A robot's hand pitches by ±60° in a fork at the end of the forearm. Measure from the pitch axis. The forearm's twist drive ends 41 mm above it, in a 74 mm sleeve, with six M3 threads on a 22 mm circle. Between the ears swings a drum, 56 mm across and 57 long, with its own drive inside. That drive's output stands 0.5 mm out of one end and has six M3 threads on a 22 mm circle. At the other end a journal with a 17 mm spigot is fixed in the ear by three M3 on a 30 mm circle.

Below the drum hangs a 64 mm sleeve that begins 34.5 mm from the axis. A bundle of leads, 2.2 mm across, comes down the twist axis and must reach the outside of the journal's ear. Both drives peak at 20 N m. 400 forks a year, indoors.

Both ears must stay in line with the drum, so the fork is one piece of 6061-T6, milled from a block from six sides. The slot is 58 mm wide, 0.5 mm more than the drum at each end.

The ears are round, 30 mm in radius, so the sleeve that starts at 34.5 mm swings past them. They are 5.5 mm thick, and the output's screw heads are sunk in one of them. Each joins the base through a neck 19 mm wide. The pitch drive's 20 N m goes through one neck, with a section modulus of 331 mm³: 60 MPa. Twisting adds about 30.

The leads decide the base. A 4.6 mm hole runs inside it from the centre to the journal's side, and 7.5 mm of thickness leaves about 1.4 mm above and below. The six base screws are turned so that this hole passes between two of them. Their heads stand in the gap above the drum.

The part in FreeCAD (millimetres):

```python
"""Wrist fork."""

import math
import FreeCAD as App
import Part
from FreeCAD import Vector

TWIST = 106
FOREARM = 147
GAP = 0.5
CLEARANCE = {3: 3.4}
CAP_HEAD = {3: 5.5}

# Small drive
length = 50
behind = 2.5
idler = (15, 21, 4)
cap = (46, 7)
cable = 3.5
bolt = 3
circle = 22
half = (length + behind + idler[2] + GAP) / 2
ear = half + GAP

# Wrist fork
outer = 34.5
under = 33.5
top = FOREARM - TWIST
way = 37.2
ear_r = 30
neck = 9.5
d = 74      # sleeve of the elbow drum

X, Y, Z = Vector(1, 0, 0), Vector(0, 1, 0), Vector(0, 0, 1)


def on_circle(d, angles):
    return [(d / 2 * math.cos(math.radians(a)), d / 2 * math.sin(math.radians(a))) for a in angles]


def every(count, first=0):
    return [first + 360 * k / count for k in range(count)]


def fork_slot(radius=4):
    slot = Part.makeBox(2 * ear, 160, under + 90, Vector(-ear, -80, -90))
    corners = [e for e in slot.Edges
               if abs(e.CenterOfMass.z - under) < 0.01 and abs(abs(e.CenterOfMass.x) - ear) < 0.01]
    return slot.makeFillet(radius, corners)


def fork_holes():
    holes = []
    hole, head = CLEARANCE[bolt], CAP_HEAD[bolt] + 1

    # output screws in the ear, with counterbores
    grip = outer - ear - bolt - 0.1
    for y, z in on_circle(circle, every(6)):
        holes.append(Part.makeCylinder(hole / 2, outer - ear + 2, Vector(ear - 1, y, z), X))
        holes.append(Part.makeCylinder(head / 2, 10, Vector(ear + grip, y, z), X))

    # output screws in the base
    for y, x in on_circle(circle, every(6)):
        holes.append(Part.makeCylinder(hole / 2, top - under + 2, Vector(x, y, under - 1), Z))

    # trunnion and its tapped holes
    holes.append(Part.makeCylinder((idler[0] + 2) / 2, outer - ear + 2, Vector(-outer - 1, 0, 0), X))
    for y, z in on_circle(cap[0] - 16, every(3, 270)):
        holes.append(Part.makeCylinder(3 / 2, outer - ear + 2, Vector(-outer - 1, y, z), X))

    # cable way
    cable_way = cable + 1.1
    holes.append(Part.makeCylinder((cable_way + 1.4) / 2, top - under + 2, Vector(0, 0, under - 1), Z))
    holes.append(Part.makeCylinder(cable_way / 2, outer + 12, Vector(0, 0, way), -X))
    return holes


side = Part.makeCylinder(ear_r, 2 * outer, Vector(-outer, 0, 0), X)
side = side.multiFuse([
    Part.makeBox(2 * outer, 2 * neck, top, Vector(-outer, -neck, 0)),
    Part.makeBox(2 * outer, 2 * d, top - under, Vector(-outer, -d, under)),
]).removeSplitter()
corners = [e for e in side.Edges
           if e.BoundBox.XLength > 2 * outer - 0.01
           and abs(abs(e.CenterOfMass.y) - neck) < 0.01
           and 1 < e.CenterOfMass.z < top - 1]
part = side.makeFillet(2.4, corners)

# round the base to the sleeve
low, high = under - 2.4, top + 1
ring = Part.makeBox(2 * d + 2, 2 * d + 2, high - low, Vector(-d - 1, -d - 1, low))
ring = ring.cut(Part.makeCylinder(d / 2, high - low + 2, Vector(0, 0, low - 1)))
part = part.cut(ring)

part = part.cut(fork_slot())
for tool in fork_holes():
    part = part.cut(tool)

result = part.removeSplitter()
Part.show(result)
```
